A waiter robot's mast needs a bridge that passes its load into four columns. Taking the mast's axis at the bridge's underside as datum (x forward, y left, mm), the 16 mm columns with M8 threads stand below at (170, ±40) and (-84, ±122), the mast's 100 x 100 foot with M8 threads on 80 x 80 sits centred on top, and a voice module 78 wide is held by M4 screws at (135, ±33). The mast brings 79 N m, pitching forward, and about 270 N down; a circuit board's panel ends 10 below the datum, cables climb at y = ±76 between x = -10 and 34, the place is dry, and 300 bridges are needed a year.

The pitching moment matters most, because any give here is multiplied at the trays. A flat strip 130 wide and 5 thick has a second moment of area of 1,354 mm4. With 32 mm flanges on both sides it has over 60,000, so the deck is a channel, laser-cut and bent from 5 mm aluminium 5052.

The flanges point up, since the board's panel leaves only 10 mm below. At 130 wide, the channel leaves the cables about 8 mm at each side. The bends have a 7.5 mm inner radius, which leaves a flat 105 wide for the mast's 100 mm foot.

The rear columns stand wider than the channel, so the plate spreads behind it into wings 276 across and 46 deep. A 10 mm gap with round ends parts each flange from its wing, so that the bend stops cleanly.

M8 screws pass through 8.8 mm holes. The voice module gets M4 clinch nuts, because its screws go in from above.

The part in build123d (millimetres):

```python
"""Top deck."""

import math
from collections import namedtuple
from build123d import *

SIDES = (1, -1)
TOP_T = 5
PILLARS = [(x, s * y) for x, y in ((170, 40), (-84, 122)) for s in SIDES]
TOP_X, TOP_HALF, TOP_FLANGE, TOP_BEND_R, TOP_WING, TOP_RELIEF = (-110, 186), 65, 32, 7.5, (46, 276), 10
VOICE_X, VOICE_SCREWS = 135, 66
FOOT_SCREWS = 80
CLINCH = {3: (4.2, 6.3, 1.5), 4: (5.4, 7.9, 2), 5: (6.4, 8.7, 2)}  # self-clinching nuts: hole, diameter, height


def grid(width, height, x=0, y=0):
    return [(x + i * width / 2, y + j * height / 2) for i in SIDES for j in SIDES]


def polar(radius, degrees, x=0, y=0):
    return x + radius * math.cos(math.radians(degrees)), y + radius * math.sin(math.radians(degrees))


Blank = namedtuple("Blank", "flat t base bends taps reams", defaults=((0, 0), (), (), ()))
Bend = namedtuple("Bend", "start end angle radius")


def k_factor(t, radius):
    return 0.38 if radius <= t else 0.43 if radius <= 3 * t else 0.5


def allowance(t, radius, angle=90):
    return math.radians(abs(angle)) * (radius + t * k_factor(t, radius))


def laid_out(face, height, t, radius=None):
    """Where a point of a flange lies in the flat, if the flange's outside stands at face and the point height beyond the outside of the base."""
    radius = radius or t
    return face - 2 * (t + radius) + allowance(t, radius) + height


def flange(heading, face, across, angle, t, origin=(0, 0), radius=None):
    """The bend of a flange that points toward heading, with its outside at face; the inner radius is one thickness unless given."""
    radius = radius or t
    middle = polar(face - t - radius + allowance(t, radius) / 2, heading, *origin)
    return Bend(polar(across[1], heading + 90, *middle), polar(across[0], heading + 90, *middle), angle, radius)


def panels(blank):
    """The flat faces of a blank between its bends, each with the place that the bends give it, and the bends as solids."""
    zones = []
    for b in blank.bends:
        along = (Vector(b.end) - Vector(b.start)).normalized()
        half = Vector(-along.Y, along.X) * (allowance(blank.t, b.radius, b.angle) / 2)
        zones.append((b, along, half, Vector(b.start), Vector(b.end)))
    cuts = [Face(Wire.make_polygon([p - half - along * 0.01, q - half + along * 0.01, q + half + along * 0.01, p + half - along * 0.01])) for _, along, half, p, q in zones]
    faces = list((blank.flat.cut(*cuts) if cuts else blank.flat).faces())
    find = lambda point: next(k for k, f in enumerate(faces) if f.is_inside(point))
    places, knees = {find(Vector(blank.base)): Location()}, []
    while zones:
        b, along, half, p, q = zone = next(z for z in zones if find((z[3] + z[4]) / 2 - z[2] * 1.02) in places)
        zones = [z for z in zones if z is not zone]
        parent = places[find((p + q) / 2 - half * 1.02)]
        axis = Axis(p - half + Vector(0, 0, blank.t + b.radius if b.angle > 0 else -b.radius), along if b.angle > 0 else -along)
        edge = Face(Wire.make_polygon([p - half, q - half, q - half + Vector(0, 0, blank.t), p - half + Vector(0, 0, blank.t)]))
        knees.append(Solid.revolve(edge, abs(b.angle), axis).moved(parent))
        turn = Location(axis.position) * Location((0, 0, 0), axis.direction, abs(b.angle)) * Location(-axis.position)
        places[find((p + q) / 2 + half * 1.02)] = parent * turn * Location(half * -2)
    return [(faces[k], place) for k, place in places.items()], knees


VOICE_HOLES = [(VOICE_X, s * VOICE_SCREWS / 2) for s in SIDES]


def top_deck_blank():
    t, web, start = TOP_T, TOP_HALF - TOP_T - TOP_BEND_R - 1, TOP_X[0] + TOP_WING[0] + TOP_RELIEF
    middle, half = (start + TOP_X[1]) / 2, (TOP_X[1] - start) / 2
    with BuildSketch() as s:
        with Locations((sum(TOP_X) / 2, 0)):
            Rectangle(TOP_X[1] - TOP_X[0], 2 * web)
        with Locations((middle, 0)):
            RectangleRounded(2 * half, 2 * laid_out(TOP_HALF, TOP_FLANGE, t, TOP_BEND_R), 6)
        with Locations((TOP_X[0] + TOP_WING[0] / 2, 0)):
            RectangleRounded(*TOP_WING, 12)
        with Locations([(start - TOP_RELIEF / 2, i * web) for i in SIDES]):
            Circle(TOP_RELIEF / 2, mode=Mode.SUBTRACT)
    return Blank(s.sketch, t, (0, 0), [flange(90 * side, TOP_HALF, (-half, half), 90, t, (middle, 0), TOP_BEND_R) for side in SIDES], (),
                 [(*p, CLINCH[4][0]) for p in VOICE_HOLES] + [(*p, 8.8) for p in PILLARS + grid(FOOT_SCREWS, FOOT_SCREWS)])


blank = top_deck_blank()

flats, knees = panels(blank)
with BuildPart() as p:
    add([Solid.extrude(face, (0, 0, blank.t)).moved(place) for face, place in flats] + knees)
    for x, y, d in (*blank.taps, *blank.reams):
        with Locations(next(place for face, place in flats if face.is_inside((x, y, 0))) * Pos(x, y, blank.t / 2)):
            Cylinder(d / 2, blank.t + 1, mode=Mode.SUBTRACT)

result = p.part
```
